Camera, lamps and two scaling lasers of an underwater vehicle tilt together on this carrier, 60° each way, inside a dry tube of 94 mm bore at the least. Datum: the tilt axis, x forward, y to port from the tube's middle. To port, a servo horn lies between y = 42 and 43.5, its arm pointing forward with a screw hole at x = 14, and narrowing from 7.2 mm at the axis to 5.4 mm at that hole; stall torque is 0.25 N m. To starboard, a 4 mm shoulder screw with an M3 thread ends its shoulder at y = −53, 4 mm from the wall it turns in. The camera's board is 32 mm square, holes 28 mm apart, front at x = 22.6, with a 14 mm lens. A 78 × 26 mm lamp board has its back at x = 32 and holes at y = ±23; its two wires leave aft from pads at y = −24, 8 mm above the axis. The 6 × 18 mm lasers point forward at y = ±32 and must be aimed parallel. A fixed plate stands at x = −8. Two carriers a year.

The carrier is a yoke: a 3 mm front web for everything that looks ahead, and two 5 mm sides back to the axis. I print it in PETG on its flat front face, so sides and bosses rise from the bed.

The hubs have a radius of 7 mm, which leaves 1 mm to the plate at any tilt. On the port side the horn's arm lies in a 1.5 mm pocket of its own outline. The pocket takes the torque, 0.25 / 0.014 = 18 N at the arm's tip, and the small screw only keeps the horn in. A brass insert to starboard takes the pivot screw. With that screw and the horn's own screw out, the 4 mm gap lets the carrier slide off the servo's spline.

Each laser stops in a cone, in a seat 0.4 mm wider than itself. It can be swivelled until the dots are 64 mm apart on a far target, then glued.

Four bosses hold the camera behind a 15 mm lens hole. Notches in both sides take cable ties, so the leads bend near the axis.

The model, in CadQuery:

```python
"""Camera platform. It tilts about y; the origin is on the tilt axis at the tube's middle, x forward, y to port, z up."""

import cadquery as cq

CLEAR = {2: 2.4, 2.5: 2.9, 3: 3.4, 4: 4.5}  # clearance holes, ISO 273
SLOT_PLAY, LEAD_IN = 0.2, 0.5
TUBE_L = 180
CAP_PLUG_L = 15
CAP_INNER_Y = TUBE_L / 2 - CAP_PLUG_L
POST_L = 15
CHASSIS_T = 3
DISC_Y = CAP_INNER_Y - POST_L - CHASSIS_T  # inner faces of the walls that carry the servo and the pivot screw, to port and starboard
PCB_T = 1.6
HORN_TOP, HORN_T, HORN_HUB_D, HORN_TIP_D, HORN_REACH = 15, 1.5, 7.2, 5.4, 14
PLATFORM_X, PLATFORM_T, PLATFORM_H, PLATFORM_HUB_R, PLATFORM_SIDE_T = 26, 3, 34, 7, 5
PLATFORM_PORT, PLATFORM_STARBOARD = DISC_Y - HORN_TOP + HORN_T, 4 - DISC_Y  # outer faces of its two sides; unscrewed, it slides off the servo's spline
PLATFORM_TIE_X, PLATFORM_TIE_LOOP = 8.5, (6.2, 17)  # a tie in two notches holds the leads against each side
CAMERA_X = 21
CAMERA_HOLES = 28
LENS_D = 14
CAMERA_BOSS_D = 5.6
CAMERA_PILOT = 1.8
LAMP_HOLES = (23, -23)
LAMP_PADS = (-24, 8)
LASER_D = 6
LASER_X = 21
LASER_Y = (32, -32)
LASER_BOSS = (10, 6.5)
LASER_LEAD_D = 4.4
LASER_EDGE = 0.3
LASER_SEAT_D, LASER_SEAT_X = LASER_D + 2 * SLOT_PLAY, LASER_X + LASER_EDGE + SLOT_PLAY
TIE = (2.5, 1)


def horn_outline(plane, grow=0):
    hub, tip = HORN_HUB_D / 2 + grow, HORN_TIP_D / 2 + grow
    return (
        plane.moveTo(0, hub)
        .threePointArc((-hub, 0), (0, -hub))
        .lineTo(HORN_REACH, -tip)
        .threePointArc((HORN_REACH + tip, 0), (HORN_REACH, tip))
        .close()
    )


CAMERA_SCREWS = [(y * CAMERA_HOLES / 2, z * CAMERA_HOLES / 2) for y in (1, -1) for z in (1, -1)]
LASERS = [(y, 0) for y in LASER_Y]

web = cq.Workplane("YZ", origin=(PLATFORM_X, 0, 0))
platform = (
    web.center((PLATFORM_PORT + PLATFORM_STARBOARD) / 2, 0)
    .rect(PLATFORM_PORT - PLATFORM_STARBOARD, PLATFORM_H)
    .extrude(PLATFORM_T)
)
for y in (PLATFORM_PORT, PLATFORM_STARBOARD + PLATFORM_SIDE_T):
    side = (
        cq.Workplane("XZ", origin=(0, y, 0))
        .moveTo(0, PLATFORM_HUB_R)
        .threePointArc((-PLATFORM_HUB_R, 0), (0, -PLATFORM_HUB_R))
        .lineTo(PLATFORM_X, -PLATFORM_H / 2)
        .lineTo(PLATFORM_X, PLATFORM_H / 2)
        .close()
        .extrude(PLATFORM_SIDE_T)
    )
    notches = (
        cq.Workplane("XZ", origin=(PLATFORM_TIE_X, y, 0))
        .rarray(1, PLATFORM_TIE_LOOP[1] + PLATFORM_H, 1, 2)
        .rect(TIE[0] + 0.5, PLATFORM_H)
        .extrude(PLATFORM_SIDE_T)
    )
    platform = platform.union(side.cut(notches))

platform = platform.union(
    web.pushPoints(CAMERA_SCREWS).circle(CAMERA_BOSS_D / 2).extrude(CAMERA_X + PCB_T - PLATFORM_X)
)
platform = platform.union(web.pushPoints(LASERS).circle(LASER_BOSS[0] / 2).extrude(-LASER_BOSS[1]))
platform = platform.cut(
    web.circle(LENS_D / 2 + 0.5)
    .pushPoints(CAMERA_SCREWS)
    .circle(CAMERA_PILOT / 2)
    .pushPoints([(y, 0) for y in LAMP_HOLES])
    .circle(CLEAR[2.5] / 2)
    .pushPoints([LAMP_PADS])
    .slot2D(8, 4)
    .extrude(2 * PLATFORM_T, both=True)
)
platform = (
    platform.copyWorkplane(cq.Workplane("YZ", origin=(PLATFORM_X + PLATFORM_T, 0, 0)))
    .pushPoints(LASERS)
    .hole(LASER_SEAT_D, PLATFORM_X + PLATFORM_T - LASER_SEAT_X)
    .copyWorkplane(cq.Workplane("YZ", origin=(LASER_SEAT_X, 0, 0)))
    .pushPoints(LASERS)
    .cskHole(LASER_LEAD_D, LASER_SEAT_D, 90, LASER_BOSS[1])
)
platform = (
    platform.faces(">X")
    .edges("%CIRCLE")
    .filter(lambda edge: edge.radius() > LASER_D / 2)
    .chamfer(LEAD_IN)
)

drive = cq.Workplane("XZ", origin=(0, PLATFORM_PORT, 0))
pivot = cq.Workplane("XZ", origin=(0, PLATFORM_STARBOARD, 0))
platform = platform.cut(horn_outline(drive, SLOT_PLAY).extrude(HORN_T))  # the horn's arm lies in this pocket
platform = platform.cut(drive.circle(2).extrude(PLATFORM_SIDE_T))  # over the horn's own screw
platform = (
    platform.copyWorkplane(pivot)
    .pushPoints([(0, 0)])
    .cskHole(2 * 2, 2 * (2 + LEAD_IN), 90, PLATFORM_SIDE_T)  # for the pivot's M3 insert
)
platform = platform.cut(drive.pushPoints([(HORN_REACH, 0)]).circle(CLEAR[2] / 2).extrude(PLATFORM_SIDE_T))
platform = platform.cut(pivot.pushPoints([(HORN_REACH, 0)]).circle(2.5).extrude(-PLATFORM_SIDE_T))  # way for the driver

result = platform
```
